The folding arm of a benchtop pH meter keeps its electrode upright. This part ties the arm's elbow to its post, so that the elbow can't tilt while the link beside it swings.

- It turns on two 3 mm hardened pins, 135 mm apart, one in the post and one in the elbow.
- Each pin lies 10 mm from one of the link's pivots. Over the travel the part's lever about those pivots falls to 7.9 mm at the least.
- Play may tilt the elbow by at most 0.5°. The link's own two pivots already have 0.03 mm each.
- It carries about 100 N along its length, mostly as a push.
- It runs inside the link, in a slot 3.26 mm wide. The link's web lies 14 mm from the line through its pivots.
- It meets splashes, water and 70% ethanol at 5 to 60 °C.
- 5,000 a year.

The part must hold a distance of 135 mm with very little play, and take 100 N in a narrow slot. A flat strip with an eye at each end does that. I laser it from 2.66 mm stainless sheet, which needs no tool and stands splashes and ethanol. That thickness leaves 0.3 mm free on each side of the slot.

The holes are reamed to 3.03 mm. With 0.03 mm of play at all four joints, the strip can shift 4 x 0.015 = 0.06 mm either way, and 0.06 / 7.9 tilts the elbow 0.44°.

The eyes are 7 mm across. They clear the web by 14 - 10 - 3.5 = 0.5 mm and leave 10.6 mm² of steel beside each hole, so 100 N gives about 10 MPa. The strip between them is 5 mm wide and joins them with 3 mm radii. Even without support from the slot, it would buckle only near 800 N (π² x 193,000 x 7.84 / 135²).

The model, in OpenSCAD:

```openscad
// Lower rod.

$fn = 96;

LOWER = 135;
ROD_SHEET = 2.66;
ROD_WIDTH = 5;
ROD_EYE = 7;
ROD_BLEND = 3;
PLAY = 0.03;
ROD_PIN = 3;
eps = 0.01;

length = LOWER;

module plan() {
    // Blends between the bar and the eyes
    offset(r = -ROD_BLEND) offset(delta = ROD_BLEND) {
        translate([0, -ROD_WIDTH / 2]) square([length, ROD_WIDTH]);
        for (x = [0, length])
            translate([x, 0]) circle(d = ROD_EYE);
    }
}

difference() {
    linear_extrude(ROD_SHEET) plan();
    for (x = [0, length])
        translate([x, 0, -eps])
            cylinder(d = ROD_PIN + PLAY, h = ROD_SHEET + 2 * eps);
}
```
